- Carries the main connector and the air inlet of an industrial robot, on the rear of its cast base. 1,500 a year.
- Datum: the base's centre line and its sole. The rear window is 194 mm wide, from 28 to 168 mm up. Around it are M4 threads 106 mm each side of centre, at heights 35, 96 and 178.
- Main connector: centre 37 left, 128 up. Its body behind the panel is 84 × 34 mm, and its M4 screws stand on 103 × 32 mm.
- Air fitting: M14 thread, 68 right, 138 up.
- The cable bundle must be tied inside the base, about 64 mm in from the rear face, 38 left and 96 up. An earth lug and a hose saddle, each on an M4 screw, belong near it.
- Users want two more M4 earth points outside.
- Plugs are pushed and pulled by hand. Coolant may splash it.

The connections and the cable tie can share one piece if the tie point is bent out of the same sheet. I use 2 mm DC01 steel, laser-cut, bent once and powder-coated, so a changed connector only means a new cutting file.

The plate is 224 mm wide and 161 high, with two legs that reach the lower screws. Alone it leaves the window open between the legs, 194 mm wide and 63 high, and coolant can splash in behind the connector. The panel therefore needs a splash cover, a flat piece of its own that the program below doesn't draw. I ask its designer for 2 mm DC01, powder-coated, 224 mm wide and from 26 to 95 mm up, with ears 15 mm wide up to 102 mm at its ends. It gets 4.5 mm holes in line with the panel's four lower ones, so that the same screws hold it over the legs. Through both sheets, M4 × 10 screws still reach 6 mm into the base. As the cover lies on the legs, a slit 2 mm deep stays behind its lower edge. It faces down, over 80 mm below the connector, and lets out what seeps in. From the plate's edge between the legs a tongue folds inward and reaches 76 mm into the base. It is 100 mm wide at the bend, where a pull on the cables loads it most, and narrows to 18 mm. A 30 mm crosspiece at its end keeps the tie from slipping off.

An M4 thread cut in 2 mm sheet has fewer than three turns. Connector, earth and saddle screws therefore get 5.4 mm holes for press-in nuts. Powder insulates, so a panel coated all over would not earth reliably at its three earth points. A 12 mm circle round each of their holes is therefore masked on both faces before coating, and the bare steel is greased once the lugs, or the screws of the users' two points, are on. The connector's cut-out is 86 × 35 mm, which leaves its body 1 mm a side in width and 0.5 in height.

The part in FreeCAD (millimetres):

```python
"""Connector panel."""

import math

import FreeCAD as App
import Part
from FreeCAD import Vector


def grid(xs, ys):
    return tuple((x, y) for x in xs for y in ys)


def box_points(x0, x1, y0, y1):
    return [(x0, y0), (x1, y0), (x1, y1), (x0, y1)]


def moved(spots, to):
    return tuple((to[0] + x, to[1] + y) for x, y in spots)


def mirrored(half):
    """An outline from its right half."""
    return [*half, *((-x, *rest) for x, *rest in half[::-1])]


PANEL_SCREWS = grid((-106, 106), (35, 96, 178))  # the lower four also hold the splash cover, a piece of its own
SOCKET_AT, AIR_AT, TONGUE_X, TONGUE_NUTS, CLINCH_HOLE = (-37, 128), (68, 138), -38, ((30, 16), (0, 44)), 5.4
PANEL_SPARES = ((32, 161), (51, 106))  # earth points for the user's lines; round these and the tongue's first nut, 12 mm is masked on both faces before coating
SOCKET_SCREWS, SOCKET_CUTOUT = grid((-51.5, 51.5), (-16, 16)), box_points(-43, 43, -17.5, 17.5)  # heavy-duty connector, size 16 B
PANEL_POINTS = [(-112, 26, 3), (-97, 26), (-97, 91, 5), (97, 91, 5), (97, 26), (112, 26, 3), (112, 187, 3), (-112, 187, 3)]
PANEL_HOLES = [(PANEL_SCREWS, 4.5), ((SOCKET_AT,), SOCKET_CUTOUT), (moved(SOCKET_SCREWS, SOCKET_AT) + PANEL_SPARES, CLINCH_HOLE), ((AIR_AT,), 14.5)]
TONGUE_POINTS = mirrored([(50, 0), (50, 8, 3), (9, 60, 3), (9, 68), (15, 68, 2), (15, 74, 2)])  # tie tongue
TONGUE_HOLES = [(TONGUE_NUTS, CLINCH_HOLE)]

t = 2  # sheet thickness


def outline(points, corner=0):
    """A polygon with round corners; a third number at a point is its own radius."""
    spots = [Vector(p[0], p[1], 0) for p in points]
    corners = []
    for i, p in enumerate(points):
        here = spots[i]
        radius = p[2] if len(p) > 2 else corner
        if radius:
            u = (spots[i - 1] - here).normalize()
            v = (spots[(i + 1) % len(spots)] - here).normalize()
            half = u.getAngle(v) / 2
            reach = radius / math.tan(half)
            middle = here + (u + v).normalize() * (radius / math.sin(half) - radius)
            corners.append((here + u * reach, middle, here + v * reach))
        else:
            corners.append((here,))
    edges = []
    for i, c in enumerate(corners):
        edges.append(Part.LineSegment(corners[i - 1][-1], c[0]).toShape())
        if len(c) == 3:
            edges.append(Part.Arc(*c).toShape())
    return Part.Face(Part.Wire(edges))


def pierced(points, holes):
    """A flat piece of the sheet, lying on XY, with its holes."""
    tools = []
    for spots, size in holes:
        for x, y in spots:
            if isinstance(size, list):
                tool = outline(size, 2).extrude(Vector(0, 0, t + 2))
                tools.append(tool.translated(Vector(x, y, -1)))
            else:
                tools.append(Part.makeCylinder(size / 2, t + 2, Vector(x, y, -1)))
    return outline(points).extrude(Vector(0, 0, t)).cut(tools)


panel = pierced(PANEL_POINTS, PANEL_HOLES)

# the bend, with inner radius t, down from the panel's lower edge
a, b, y = TONGUE_X - 50, TONGUE_X + 50, 91
section = Part.Face(Part.makePolygon([Vector(a, y, 0), Vector(b, y, 0), Vector(b, y, t), Vector(a, y, t), Vector(a, y, 0)]))
bend = section.revolve(Vector(a, y, -t), Vector(1, 0, 0), 90)

# the tongue hangs from the end of the bend
hang = App.Placement(Vector(TONGUE_X, y - 2 * t, -t), App.Rotation(Vector(1, 0, 0), -90))
tongue = pierced(TONGUE_POINTS, TONGUE_HOLES).transformed(hang.toMatrix())

result = panel.multiFuse([bend, tongue]).removeSplitter()
Part.show(result)
```
